This part closes the front of a small stepper motor, carries the front bearing and bolts the motor to its machine. 50,000 a year.

Datum: the mounting face, measured rearward on the shaft axis.
- Machine bracket: four 5 mm holes on a 47.14 mm square, pilot 38.1 mm h8, standing 1.6 mm forward.
- Stator: flat face at 10.5 mm, bore 34 mm H5, 56.4 mm square with hollow corners for the bolt heads.
- Bearing 26 × 8 mm, front face at 3.6 mm, free to slide; a wave washer 1.6 mm high pushes it rearward with 35 N.
- Shaft: 8 mm at the datum, widening to 10 mm at 3 mm.
- Coil ends and insulator reach 4.9 mm forward of the stator, outside a 36 mm circle and inside an octagon 50.2 mm across flats (flats square to x and y); the insulator's stand-offs, inside a 41 mm circle, reach 6.8 mm.
- Four M3 tie screws at x 15.9, y 24.8 mm (z rearward), repeated every 90°; heads 5.6 × 2.4 mm, below the mounting face.

The bearing brings 103 N radially; torque is 2.6 N·m. The rotor's air gap is only 0.07 mm. Dry workshop.

The air gap decides this part: bearing and stator bore must share one axis. Die-cast A380 gives the flange, the hollow corners and the coil room in one shot at this volume, and the lathe then cuts only the seats.

The 26.01 mm bearing pocket and the 33.99 mm spigot are turned in one chucking, coaxial within 0.022 mm. The pocket is 8.5 mm deep and runs on through the 1.5 mm spigot, so it supports the bearing over its full width with the washer in front.

Shallow undercuts at the roots of pilot and spigot let sharp-edged bores seat flat. The flange is 5 mm thick. Notches 3 mm deep sink the tie-screw heads 0.6 mm below the mounting face. Four recesses in the pilot, 1.4 mm deep between diagonal ribs, thin the metal in front of the pocket to about 2 mm, nearer the other walls. The 11 mm shaft hole clears the shaft by at least 0.9 mm. Cast walls have 1.5 to 3° of draft, and 10° in the shallow recesses.

The model, in CadQuery:

```python
"""Front cap."""

from math import cos, pi, radians, sin, tan
import cadquery as cq

CAST_DRAFT = 1.5
CORE_DRAFT = 3
RECESS_DRAFT = 10
CAST_R = 0.8
STOCK = 0.4  # on cast faces that are machined
FRAME = 56.4
FLUTE, FLUTE_R, FLUTE_EDGE_R = 19, 4.5, 2.5
FRONT_L = 10.5
TIE_SIDE = 15.9
SCREW_OUT = 24.8
TIE_HOLES = [(TIE_SIDE, SCREW_OUT), (-SCREW_OUT, TIE_SIDE), (-TIE_SIDE, -SCREW_OUT), (SCREW_OUT, -TIE_SIDE)]
M3 = 3
PAN_HEAD = {M3: (5.6, 2.4)}
M3_CLEAR = 3.4
FLANGE_T, FLANGE_R = 5, 2
MOUNT_SQUARE, MOUNT_D = 47.14, 5
PILOT_D, PILOT_H = 38.1, 1.6
PILOT_UNDERCUT, SPIGOT_UNDERCUT, UNDERCUT_SLOPE = 0.1, 0.2, 3
NOTCH_R, NOTCH_FLARE, NOTCH_DEPTH = 3.3, 12, 3
RECESS_D, RECESS_HUB_D, RECESS_DEPTH, RECESS_R, RIB_W = 32.8, 15.5, 1.4, 1.2, 2
FRONT_HOLE = 11
BEARING_OD = 26
POCKET_D = BEARING_OD + 0.01  # the middle of H7
RELIEF_D, RELIEF_DEPTH = 20, 0.5  # clears the inner ring
SPIGOT_D = 33.99
SPIGOT_H = 1.5
EDGE = 0.3
WELL, WELL_R, FRONT_WELL_DEPTH, CORING_D, CAP_WALL = 25.6, 1.5, 6, 47, 2.5  # room for the coil ends
FRONT_POCKET_DEPTH = 8.5
POLES = 8


def drafted(section, start, end, angle):
    """A section at z = start, drawn out to z = end; it narrows on the way by the draft angle."""
    return cq.Workplane("XY", origin=(0, 0, start)).placeSketch(section).extrude(end - start, taper=angle)


def outline():
    """The square with fluted corners that this cap shares with the stator."""
    inner = cq.selectors.BoxSelector((-FLUTE - 1, -FLUTE - 1, -1), (FLUTE + 1, FLUTE + 1, 1))
    return (
        cq.Sketch()
        .rect(FRAME, 2 * FLUTE)
        .rect(2 * FLUTE, FRAME)
        .clean()
        .reset()
        .vertices(">X or <X or >Y or <Y")
        .fillet(FLUTE_EDGE_R)
        .reset()
        .vertices(inner)
        .fillet(FLUTE_R)
        .reset()
    )


def disc(diameter):
    return cq.Sketch().circle(diameter / 2)


def notch_seat():
    """A flared notch for a tie screw's head, open toward +Y and round about the screw."""
    height = NOTCH_DEPTH + PILOT_H
    radius = NOTCH_R + height * tan(radians(CORE_DRAFT))
    flare = radians(NOTCH_FLARE)
    x, y = radius * cos(flare), -radius * sin(flare)
    length = 2 * radius
    spread = (length + radius / sin(flare)) * tan(flare)
    return (
        cq.Workplane("XY", origin=(TIE_SIDE, SCREW_OUT, -PILOT_H))
        .moveTo(-spread, length)
        .lineTo(-x, y)
        .threePointArc((0, -radius), (x, y))
        .lineTo(spread, length)
        .close()
        .extrude(height, taper=CORE_DRAFT)
        .faces(">Z")
        .edges()
        .fillet(NOTCH_R - PAN_HEAD[M3][0] / 2)
    )


def bearing_boss(depth):
    return drafted(disc(SPIGOT_D + 2 * STOCK), FRONT_L + SPIGOT_H, FRONT_L - depth, -CAST_DRAFT)


def coil_room(well_depth, floor_depth):
    """The well for the coil ends, around the bearing boss."""
    well = (
        cq.Sketch()
        .regularPolygon(WELL / cos(pi / POLES), POLES, 180 / POLES)
        .vertices()
        .fillet(WELL_R)
        .reset()
    )
    return (
        drafted(well, FRONT_L + STOCK, FRONT_L - well_depth, CORE_DRAFT)
        .union(drafted(disc(CORING_D), FRONT_L - well_depth, FRONT_L - floor_depth, RECESS_DRAFT))
        .cut(bearing_boss(floor_depth))
        .faces("<Z")
        .edges()
        .fillet(CAST_R)
    )


def bearing_pocket(depth):
    return (
        drafted(disc(POCKET_D - 2 * STOCK), FRONT_L + SPIGOT_H, FRONT_L + STOCK - depth, CORE_DRAFT)
        .faces("<Z")
        .edges()
        .fillet(CAST_R)
    )


def undercut(radius, z):
    """(radius, z) from the sunken root of a spigot out to the face at z = 0."""
    return [(radius, z), (radius + abs(z) / tan(radians(UNDERCUT_SLOPE)), 0)]


def turned_seat(depth, shaft_hole):
    """What the lathe takes from a cap's inner side: stator face, spigot, bearing pocket, shaft hole."""
    spigot, pocket, hole, top = SPIGOT_D / 2, POCKET_D / 2, shaft_hole / 2, SPIGOT_H
    profile = [
        (0, 2 * top), (0, -2 * depth), (hole, -2 * depth), (hole, -depth - RELIEF_DEPTH),
        (RELIEF_D / 2, -depth - RELIEF_DEPTH), (RELIEF_D / 2, -depth), (pocket, -depth),
        (pocket, top - EDGE), (pocket + EDGE, top), (spigot - EDGE, top), (spigot, top - EDGE),
        *undercut(spigot, -SPIGOT_UNDERCUT), (FRAME, 0), (FRAME, 2 * top),
    ]
    return (
        cq.Workplane("XZ", origin=(0, 0, FRONT_L))
        .polyline(profile)
        .close()
        .revolve(360, (0, 0, 0), (0, 1, 0))
    )


def front_cap_casting():
    flange = cq.Sketch().rect(FRAME, FRAME).vertices().fillet(FLANGE_R).reset()
    cap = (
        drafted(flange, FLANGE_T, -STOCK, CAST_DRAFT)
        .union(drafted(outline(), FLANGE_T, FRONT_L + STOCK, CAST_DRAFT))
        .union(drafted(disc(PILOT_D + 2 * STOCK), 0, -PILOT_H, CORE_DRAFT))
    )

    # Four recesses between diagonal ribs in the pilot
    recesses = (
        cq.Sketch()
        .circle(RECESS_D / 2)
        .circle(RECESS_HUB_D / 2, mode="s")
        .rect(PILOT_D, RIB_W, mode="s")
        .rect(RIB_W, PILOT_D, mode="s")
        .reset()
        .vertices()
        .fillet(RECESS_R)
        .reset()
    )
    cap = cap.cut(
        drafted(recesses, -PILOT_H, RECESS_DEPTH - PILOT_H, RECESS_DRAFT)
        .faces(">Z")
        .edges()
        .fillet(CAST_R)
        .rotate((0, 0, 0), (0, 0, 1), 45)
    )

    # Notches for the tie screws' heads
    seat = notch_seat()
    for angle in range(0, 360, 90):
        cap = cap.cut(seat.rotate((0, 0, 0), (0, 0, 1), angle))

    return (
        cap.union(bearing_boss(0))
        .cut(coil_room(FRONT_WELL_DEPTH, FRONT_L - CAP_WALL))
        .cut(bearing_pocket(FRONT_POCKET_DEPTH))
    )


pilot = PILOT_D / 2
turned_pilot = (
    cq.Workplane("XZ")
    .polyline([
        (pilot - EDGE, -PILOT_H), (pilot, EDGE - PILOT_H), *undercut(pilot, PILOT_UNDERCUT),
        (FRAME, 0), (FRAME, -PILOT_H),
    ])
    .close()
    .revolve(360, (0, 0, 0), (0, 1, 0))
)

cap = front_cap_casting().cut(turned_pilot).cut(turned_seat(FRONT_POCKET_DEPTH, FRONT_HOLE))

drilling = cq.Workplane("XY", origin=(0, 0, FRONT_L + SPIGOT_H))
cap = cap.copyWorkplane(drilling).rarray(MOUNT_SQUARE, MOUNT_SQUARE, 2, 2).hole(MOUNT_D)
cap = cap.copyWorkplane(drilling).pushPoints(TIE_HOLES).hole(M3_CLEAR)

result = cap
```
